At both ends of a greenhouse lamp we need a cover that forms a small wiring chamber, 200 a year. The right one takes a cable gland, the left one a breather vent, both with an M12 thread 8 mm long and a 17 mm nut, 4 mm thick, inside.

The cover closes against a gasket on an inner cap. Sideways and upward from the middle of the lamp's underside, that cap's outline is 70 mm wide from −3 to 63 mm, then narrows to 62 mm at 76 mm and 36 mm at 82 mm. Behind the joint the squeezed gasket and the inner cap leave 7.5 mm of depth. Four tapping screws, 4.2 × 32 mm with 8 mm heads, pass through at 28.5 mm to either side, 14 mm up, and 24.5 mm to either side, 66.5 mm up. The housing they bite into begins 12 mm behind the joint, and they need about 9 mm there.

A plug and some slack wire must fit inside. It sees sun, drips and knocks.

The screws set the depth at the edge: 32 − 12 − 9 leaves 11 mm under their heads. That is shallow for a plug and slack wire, so a nose 62 mm wide rises to 21 mm in the middle, with a sloping top that sheds drips.

The gland sits in a well in that nose, on a seat 8.5 mm from the joint. Its thread then ends 0.5 mm inside the cover and can't touch the inner cap, and the nose guards its root against knocks. The wires have room round the well.

The shape is the same left and right, and gland and vent share the 12.2 mm hole, so one mould serves both ends. It is moulded in ASA, which stands sunlight. Walls are 2.5 mm, and the sides taper by 1.5° to leave the mould. Posts 9.6 mm across carry the screws' pressure down to the joint, and round cut-outs in the nose clear their heads.

The model, in FreeCAD:

```python
"""Outer cap. Origin: the middle of the lamp's underside, in the plane of the joint; y points up, z outward along the lamp."""

import math
import FreeCAD as App
import Part
from FreeCAD import Vector

GLAND_HOLE = 12.2
SIDE_PORT = (28.5, 14)
TOP_PORT = (24.5, 66.5)
PORTS = [(s * u, v) for u, v in (SIDE_PORT, TOP_PORT) for s in (1, -1)]
CAP_HALF, CAP_R, CAP_WALL, CAP_DRAFT = [(35, -3), (35, 63), (31, 76), (18, 82)], 4, 2.5, 1.5
CAP_H = 11
NOSE_H = 21
NOSE_W = 62
NOSE_V = (14, 74)
NOSE_SLOPE = 17
GLAND_V, GLAND_SEAT, GLAND_WELL, CAP_BOSS, CAP_HOLE, SCALLOP = 39, 8.5, 24, 9.6, 4.6, 10.4


def tan(degrees):
    return math.tan(math.radians(degrees))


def both_sides(half):
    """A closed outline from its right half."""
    return half + [(-u, v) for u, v in reversed(half)]


def outline(points, r, z=0, inset=0):
    """A counterclockwise polygon at height z, its corners rounded by r, then moved inward by inset."""
    corners = [Vector(u, v, z) for u, v in points]
    normals = [(q - p).cross(Vector(0, 0, 1)).normalize() for p, q in zip(corners, corners[1:] + corners[:1])]
    arcs = []
    for p, n1, n2 in zip(corners, normals[-1:] + normals[:-1], normals):
        centre = p - (n1 + n2) * (r / (1 + n1.dot(n2)))
        arcs.append([centre + n * (r - inset) for n in (n1, (n1 + n2).normalize(), n2)])
    edges = []
    for arc, following in zip(arcs, arcs[1:] + arcs[:1]):
        edges.append(Part.Arc(*arc).toShape())
        edges.append(Part.LineSegment(arc[2], following[0]).toShape())
    return Part.Wire(edges)


def cap_plan(z=0, inset=0):
    return outline(both_sides(CAP_HALF), CAP_R, z, inset)


def outer_cap_body(inset=0):
    """The outer cap's outside, or with an inset the room in it: a tray, a nose with a sloping top, and a well for the gland."""
    deck, (low, high) = CAP_H - inset, NOSE_V
    tray = Part.makeLoft([cap_plan(0, inset), cap_plan(deck, inset + deck * tan(CAP_DRAFT))], True, True)
    rim = [e for e in tray.Edges if e.CenterOfMass.z > deck - 0.01]
    tray = tray.makeFillet(0.7 if inset else 1.5, rim)

    half, top_half = NOSE_W / 2, (NOSE_W - 1) / 2
    top_high = high - NOSE_SLOPE + inset
    nose = Part.makeLoft([
        outline(both_sides([(half, low), (half, high)]), 4, deck, inset),
        outline(both_sides([(top_half, low + 0.5), (top_half, top_high)]), 4, NOSE_H - inset, inset),
    ], True, True)
    for u, v in PORTS:
        nose = nose.cut(Part.makeCone(SCALLOP / 2 + inset, SCALLOP / 2 + inset + 0.4, NOSE_H - CAP_H, Vector(u, v, deck)))

    well = Part.makeCone(GLAND_WELL / 2 + inset, GLAND_WELL / 2 + inset + 0.5, NOSE_H - GLAND_SEAT,
                         Vector(0, GLAND_V, GLAND_SEAT - inset))
    return tray.fuse(nose).cut(well)


room = outer_cap_body(CAP_WALL)
for u, v in PORTS:
    room = room.cut(Part.makeCone(CAP_BOSS / 2, CAP_BOSS / 2 + 0.2, CAP_H, Vector(u, v, 0)))

cap = outer_cap_body().cut(room)
for u, v in PORTS:
    cap = cap.cut(Part.makeCone(CAP_HOLE / 2 + 0.1, CAP_HOLE / 2 - 0.1, CAP_H, Vector(u, v, 0)))
cap = cap.cut(Part.makeCylinder(GLAND_HOLE / 2, NOSE_H, Vector(0, GLAND_V, 0)))

result = cap.removeSplitter()
Part.show(result)
```
